This is the fixed foot of a 15 kg robot arm on a bar cart; 1,000 are needed a year, machined on three axes. Sizes are from the centre of its underside, x forward. The cart offers four M8 bolts on a 135 mm square and two 6 mm dowels at x 49, y ±72. A drive plate 150 mm across and 10 mm thick must end flush at 155 mm height, held by six M5 screws on a 136 mm circle, and a turning rim 170 mm across passes 1 mm above. Under the plate hang a motor and a stop, within 70 mm of the axis and down to 15 mm height. The stop goes in last, from below; it is 60 x 100 mm in plan, and has a notch 20 mm wide for a screw lug at the rear. A sheet cover with sockets and a circuit board closes the rear at x -140, on four M4 screws 96 mm apart across and 82 mm in height, and folds over the top, which rises 9° from 137 mm, on two more. A 142 mm plate closes the underside, on four M4 screws on a 131 mm circle. Inside, two earth tags take M4 screws from behind at x -126, y -31 and -12, 23 mm up, and a cable tie mount takes one in the floor at x -55, y -39. The key that zeroes the turning axis needs a notch 20 mm wide and 1.5 mm deep in the top rim, 154° anticlockwise from x as seen from above. The arm can twist the base with 160 N m.

The base is a housing as much as a foot: the drive has to go in from above, the wiring from behind. I sand cast it in A356 round one core, which forms the round room and the rear box together. The column's wall is 4.5 mm thick, and it flares from 159 to 170 mm to meet the turning rim.

The core leaves six lugs under the drive plate for the M5 threads. The seat is bored to 150 mm, 10 mm deep, so the plate lies flush. At about 7 kN a screw, friction holds 6 x 7,000 x 0.15 x 0.068 = 430 N m, well over 160.

The foot is 160 mm square, with bolt pads 15 mm above the cart. The rear mouth is 86 mm wide, so that the board and plugs pass. A 120 mm hole in the floor gives access to the drive from below. But the 38 mm motor, 36 mm across at its end, overhangs the hole's edge by 4 mm, only 0.5 mm above a floor that is left as cast, and a sand casting can be out by more than that. So a round notch of 42 mm about the motor's axis, at x 40, y -23, is milled through the floor from below. It leaves 3 mm round the motor's end, enough to shift the motor 1.5 mm as its belt is tightened, and it reaches 67 mm from the base's axis, so the 142 mm plate still covers it.

CAD program (build123d, mm):

```python
"""Base."""

import math
from functools import cache
from typing import NamedTuple
from build123d import *

LEFT, RIGHT = 1, -1
DRAFT = 1.5
STOCK = 1.5
CAST_WALL = 4.5
RIM_WALL = 3.5
LEAD_IN = 0.5
PITCH = {2: 0.4, 2.5: 0.45, 3: 0.5, 4: 0.7, 5: 0.8, 6: 1}
POINT, RUN_OUT = 140, 2  # drill point; pitches drilled beyond a blind thread


def top(z, x=0, y=0):
    return Pos(x, y, z)


def under(z, x=0, y=0):
    return Pos(x, y, z) * Rot(180, 0, 0)


def back(x, y=0, z=0):
    return Location(Plane((x, y, z), (0, 1, 0), (-1, 0, 0)))


def side(hand, y, x=0, z=0):
    return Location(Plane((x, hand * y, z), (1, 0, 0), (0, hand, 0)))


def ring(at, pcd, count, start=0):
    return [at * Rot(0, 0, start + 360 * k / count) * Pos(pcd / 2, 0) for k in range(count)]


def grid(at, dx, dy):
    return [at * Pos(x, y) for x in sorted({-dx / 2, dx / 2}) for y in sorted({-dy / 2, dy / 2})]


class Holes(NamedTuple):
    """Holes from their mouths down: kind is drill, tap or ream."""
    name: str
    at: list
    d: float
    depth: float
    kind: str = "drill"
    blind: bool = False

    @property
    def drill(self):
        return {"drill": self.d, "ream": round(self.d - 0.2, 1)}.get(self.kind) or self.d - PITCH[self.d]

    @property
    def drilled(self):
        return self.depth + self.blind * (RUN_OUT * PITCH[self.d] if self.kind == "tap" else 1)

    def shape(self):
        r, core = self.d / 2, self.drill / 2
        tip = self.drilled + core / math.tan(math.radians(POINT / 2))
        end = [(core, -self.depth), (core, -self.drilled), (0, -tip)] if self.blind else [(0, -self.depth)]
        return spun([(0, 0), (r, 0), (r, -self.depth), *end])


class Seat(NamedTuple):
    """A round recess from its floor up; a fit is bored to H7 and has a lead-in."""
    name: str
    at: list
    d: float
    height: float
    fit: bool = False

    def shape(self):
        r, h = self.d / 2, self.height
        return spun([(0, 0), (r, 0), *([(r, h - LEAD_IN), (r + LEAD_IN, h)] if self.fit else [(r, h)]), (0, h)])


class Pocket(NamedTuple):
    """A rectangular cut from its floor up; without a corner radius it faces all that lies in it."""
    name: str
    at: list
    length: float
    width: float
    height: float
    radius: float = 0

    def shape(self):
        with BuildPart() as cut:
            with BuildSketch():
                RectangleRounded(self.length, self.width, self.radius) if self.radius else Rectangle(self.length, self.width)
            extrude(amount=self.height)
        return cut.part


def machine(*features):
    """Cuts the features from the piece that is being built."""
    for feature in features:
        cutter = feature.shape()
        add([cutter.moved(at) for at in feature.at], mode=Mode.SUBTRACT)


def spun(points):
    with BuildPart() as body:
        with BuildSketch(Plane.XZ):
            Polygon(*points, align=None)
        revolve(axis=Axis.Z)
    return body.part


def block(x0, x1, y0, y1, z0, z1):
    return Solid.make_box(x1 - x0, abs(y1 - y0), z1 - z0, Plane((x0, min(y0, y1), z0)))


def rod(at, d, z0, z1, d1=None):
    """A cylinder, or a cone from d to d1, along z of a place."""
    plane = Plane(at * Pos(0, 0, z0))
    return Solid.make_cone(d / 2, d1 / 2, z1 - z0, plane) if d1 else Solid.make_cylinder(d / 2, z1 - z0, plane)


def drafted(points, half, radius=0):
    """An outline in x and z, drawn to both sides of the parting y = 0 with draft."""
    with BuildPart() as body:
        with BuildSketch(Plane.XZ) as shape:
            Polygon(*points, align=None)
            if radius:
                fillet(shape.vertices().filter_by(lambda v: v.Y > min(z for _, z in points) + 3 * radius), radius)
        extrude(amount=half, taper=DRAFT)
        mirror(about=Plane.XZ)
    return body.part


def wedge(x0, x1, z0, z1, half=100):
    return drafted([(x0, z0), (x1, z0), (x1, z1), (x0, z1)], half)


def slope(length):
    return length * math.tan(math.radians(DRAFT))


BASE_H, COLUMN_R, RIM_R, FLARE_Z, BAND_Z = 155, 79.5, 85, 112, 145
FOOT, FOOT_R, FOOT_H, PAD_H, PAD_FROM = 160, 10, 23.5, 15, 56
BOLT_SQUARE, DOWEL_X, DOWEL_SPAN = 135, 49, 144
ARCH_HALF, ARCH_H, SADDLE_HALF, SADDLE_H, PANEL_H = 35, 6, 42, 37.5, 31
BOX_END, BOX_HALF, BOX_LOW, BOX_HIGH, BOX_SLOPE = -140, 56, 7, 137, 9
BOX_MOUTH, BOX_FLOOR, FLOOR_HOLE = 43, 14.5, 120
FLAP = 50
FLAP_SEAT = Pos(BOX_END, 0, BOX_HIGH) * Rot(0, -BOX_SLOPE, 0)
BOTTOM_D, BOTTOM_Z = 142, 8.5
DECK_D, DECK_T, DECK_PCD = 150, 10, 136
DECK = top(BASE_H) * Rot(0, 0, -30)  # its x points to the J1 motor
BASE_DECK_TAPS = Holes("deck threads", ring(DECK * top(-DECK_T), DECK_PCD, 6, 30), 5, 9, "tap", True)
BASE_BOTTOM_TAPS = Holes("bottom plate threads", ring(under(BOTTOM_Z), 131, 4, 0), 4, BOX_FLOOR - BOTTOM_Z, "tap")
BASE_REAR_TAPS = Holes("rear cover threads", grid(back(BOX_END, 0, 61), 96, 82), 4, 8, "tap", True)
BASE_FLAP_TAPS = Holes("flap threads", grid(FLAP_SEAT * Pos(FLAP - 7, 0), 0, 96), 4, 8, "tap", True)
BASE_DOWELS = Holes("dowel holes", grid(under(0, DOWEL_X), 0, DOWEL_SPAN), 6, FOOT_H, "ream")
BOLT_PADS = Seat("bolt pads", grid(top(PAD_H), BOLT_SQUARE, BOLT_SQUARE), 19, 4)
TIE_MOUNT = top(BOX_FLOOR, -55, -39)
BASE_EARTHS = [back(BOX_END + 14, y, 23) for y in (-31, -12)]  # for the main socket's wire and for the arm's
J1_NOTCH = Rot(0, 0, 154) * Pos(RIM_R - 3, 0)
J1_NOTCH_W = 20
BASE_CUTS = [
    Pocket("feet", [under(0)], FOOT + 4, FOOT + 4, 4),
    Seat("bottom plate recess", [under(BOTTOM_Z)], BOTTOM_D + 1, BOTTOM_Z),
    Seat("motor notch", [under(BOX_FLOOR + 1, 40, -23)], 42, BOX_FLOOR + 1),  # through the cast floor, about the J1 motor's axis
    Holes("bolt holes", grid(under(0), BOLT_SQUARE, BOLT_SQUARE), 10, PAD_H + 3),
    BASE_DOWELS,
    Seat("top rim", [top(BASE_H)], 2 * RIM_R + 4, 4),
    Seat("deck seat", [top(BASE_H - DECK_T)], DECK_D, DECK_T, True),
    Pocket("zeroing notch", [J1_NOTCH * top(BASE_H - 1.5)], 20, J1_NOTCH_W, 1.5, 2.1),
    BASE_DECK_TAPS, BASE_BOTTOM_TAPS,
    Holes("tie mount thread", [TIE_MOUNT * under(BOTTOM_Z - BOX_FLOOR)], 4, BOX_FLOOR - BOTTOM_Z, "tap"),
    Pocket("rear face", [back(BOX_END, 0, 74)], 2 * BOX_HALF + 4, 144, 4),
    BASE_REAR_TAPS,
    Seat("earth faces", BASE_EARTHS, 18, STOCK), Holes("earth threads", BASE_EARTHS, 4, 8, "tap", True),
    Pocket("flap seat", [FLAP_SEAT * Pos(FLAP / 2 - 7, 0)], FLAP + 16, 2 * BOX_HALF + 24, 4, 10),
    BASE_FLAP_TAPS,
]


@cache
def base_skin():
    h, low = FOOT / 2, -STOCK - slope(FOOT / 2)
    foot = [(h + 0.5, low), (h + 0.5, FOOT_H), (SADDLE_HALF, FOOT_H), (SADDLE_HALF, SADDLE_H)]
    arch = [(ARCH_HALF - 2, ARCH_H - slope(h)), (ARCH_HALF - 2, low)]
    end, rise = BOX_END - STOCK - slope(BOX_HALF), math.tan(math.radians(BOX_SLOPE))
    with BuildPart() as skin:
        with BuildSketch(Plane.XZ):  # column, flaring to the turret's rim
            with BuildLine():
                Polyline((RIM_R, BAND_Z), (RIM_R, BASE_H + 5), (0, BASE_H + 5), (0, PAD_H), (COLUMN_R, PAD_H), (COLUMN_R, FLARE_Z))
                TangentArc((COLUMN_R, FLARE_Z), (RIM_R, BAND_Z), tangent=(0, 1))
            make_face()
        revolve(axis=Axis.Z)
        add(wedge(-100, 100, 0, BASE_H + STOCK + slope(RIM_R)), mode=Mode.INTERSECT)
        with BuildPart():
            half = arch + foot
            add(drafted(half + [(-x, z) for x, z in half[::-1]], h, 5))
            with BuildSketch(Plane.XY.offset(low - 1)):
                RectangleRounded(FOOT + 2, FOOT, FOOT_R + 2)
            extrude(amount=50, mode=Mode.INTERSECT)
            with BuildSketch(Plane.XY.offset(PAD_H + STOCK)):
                with Locations((-PAD_FROM - 20, PAD_FROM + 20), (PAD_FROM + 20, PAD_FROM + 20)):
                    RectangleRounded(38, 38, 10)
            pads = extrude(amount=12, taper=-5, mode=Mode.PRIVATE).rotate(Axis((0, h, PAD_H + STOCK), (1, 0, 0)), -DRAFT)
            add([pads, pads.mirror(Plane.XZ)], mode=Mode.SUBTRACT)
        for hand in (LEFT, RIGHT):  # sunk panel over each arch
            with BuildSketch(Plane(side(hand, h, 0, PANEL_H - 20))):
                RectangleRounded(2 * ARCH_HALF - 1, 40, 4)
            extrude(amount=-1, taper=20, mode=Mode.SUBTRACT)
        add(drafted([(end, BOX_LOW), (-40, BOX_LOW), (-40, BOX_HIGH + 3 + 65 * rise), (end + 65, BOX_HIGH + 3 + 65 * rise), (end + 8, BOX_HIGH + 3 + 8 * rise), (end, BOX_HIGH - 4.5)], BOX_HALF))
    return skin.part


@cache
def base_room(reach=6):
    r, ledge, recess, sill = COLUMN_R - CAST_WALL, BASE_H - DECK_T, BOTTOM_D / 2 - 1, BOX_LOW + CAST_WALL + 0.5
    with BuildPart() as room:
        add(spun([(0, -reach), (recess, -reach), (recess, BOTTOM_Z - STOCK), (FLOOR_HOLE / 2, BOTTOM_Z - STOCK), (FLOOR_HOLE / 2, BOX_FLOOR), (r - 4, BOX_FLOOR), (r, BOX_FLOOR + 4),
                  (r, ledge - 12), (r - 2, ledge - 6), (r - 2, BASE_H + reach), (0, BASE_H + reach)]))
        half = BOX_HALF - CAST_WALL  # the rear box, less its screw bosses, and its mouth
        add([block(BOX_END + RIM_WALL, -40, -half, half, BOX_FLOOR, ledge - 14), block(BOX_END + RIM_WALL, -FOOT / 2 - 3, -half, half, sill, BOX_FLOOR)])
        add(block(RIM_WALL, 80, -half, half, -25, -RIM_WALL).moved(FLAP_SEAT) - rod(top(0), 2 * COLUMN_R, 0, BASE_H))
        add([block(-6, 6, -6, 6, -12, 0).moved(at) for at in BASE_REAR_TAPS.at + BASE_FLAP_TAPS.at], mode=Mode.SUBTRACT)
        add(block(BOX_END - reach, BOX_END + FLAP - 12, -BOX_MOUTH, BOX_MOUTH, sill, BOX_HIGH + 8 + reach))
        add([block(x - STOCK, x + 13, y - 5, y + 5, BOX_LOW, z + 5) for x, y, z in (at.position for at in BASE_EARTHS)], mode=Mode.SUBTRACT)  # earth bosses
        with BuildSketch(Plane.XY.offset(ledge - 14)):  # lugs under the deck
            with Locations(*ring(Location((0, 0, 0), DECK.orientation), DECK_PCD + 10, 6, 30)):
                SlotCenterToCenter(10, 13)
        extrude(amount=14 + STOCK, mode=Mode.SUBTRACT)
    return room.part


def point(at, x=0, y=0, z=0):
    return [round(v, 3) for v in (at * Pos(x, y, z)).position]


def way(at, x=0, y=0, z=0):
    return [round(v, 6) for v in (at * Pos(x, y, z)).position - at.position]


def end(copy, by, at, **words):
    return {"on": copy, "by": by, "at": point(at), "out": way(at, z=1), "row": way(at, x=1), **words}


with BuildPart() as base:
    add(base_skin())
    add(base_room(), mode=Mode.SUBTRACT)
    machine(*BASE_CUTS, BOLT_PADS)

result = base.part
```
